A 6 mm steel blade slides up and down on two ball bearings, one above the other, that run in a vertical slot 19.4 mm wide. This piece closes the front, so that the blade can't leave its bearings. It is clamped by the bearings' own M8 screws, 32 mm apart.

Take the point midway between the screws, on the piece's back face, as the datum. A roller of 50 mm diameter turns with its axis 30.3 mm in front and 42 mm above, and must stay clear. When a heavy crate hits the blade, the blade presses forward on the upper end of this piece with about 12 kN, half on each side of the slot. Indoor use; 400 a year.

The blow wants a thick piece and the roller a thin one. At 56 mm height the upper front corner of an 8 mm plate passes the roller by 1.3 mm; at 10 mm it would touch. So it is 8 mm, and S690QL rather than a softer steel.

The width of 40 mm laps the blade by 10.3 mm on each side of the slot. Each side's 6 kN acts about 15 mm from the line of the screws, or 89 Nm. Through the two holes the section is (56 - 18) x 8² / 6 = 405 mm³, which gives 220 MPa on average against a yield of 690 MPa. The stress is higher near the upper screw, so this wants a load test.

The blow also bends the upper end forward over the upper screw, which sits 12 mm below the edge. That is 12 kN x 12 mm = 144 Nm on (40 - 9) x 8² / 6 = 331 mm³, or 435 MPa. S355 would fall 80 MPa short there, and the roller leaves no room for a thicker piece. That is why the steel is S690QL: its yield of 690 MPa is 1.6 times this stress.

Two 9 mm holes take the screws. The corners are rounded by 6 mm. Laser cutting gives the whole shape; it is then tumbled and blackened.

CAD program (FreeCAD, mm):

```python
"""Blade keeper."""

import FreeCAD as App
import Part
from FreeCAD import Vector

SIDES = (-1, 1)  # the two ways from the middle, here to the two screws
CLEAR = {3: 3.4, 4: 4.5, 5: 5.5, 6: 6.6, 8: 9, 10: 11, 12: 13.5}
BUSH_Z = (379, 411)
KEEPER = (40, 56, 8)  # of S690QL, since the roller leaves no room for a thicker plate


def pair(pitch, centre=(0, 0)):
    return [(centre[0], centre[1] + j * pitch / 2) for j in SIDES]


KEEPER_HOLES = pair(BUSH_Z[1] - BUSH_Z[0])

keeper = Part.makeBox(*KEEPER, Vector(-KEEPER[0] / 2, -KEEPER[1] / 2, 0))
corners = [e for e in keeper.Edges if e.BoundBox.ZLength > KEEPER[2] / 2]
keeper = keeper.makeFillet(6, corners)
for x, y in KEEPER_HOLES:
    keeper = keeper.cut(Part.makeCylinder(CLEAR[8] / 2, KEEPER[2] + 2, Vector(x, y, -1)))

result = keeper
Part.show(result)
```
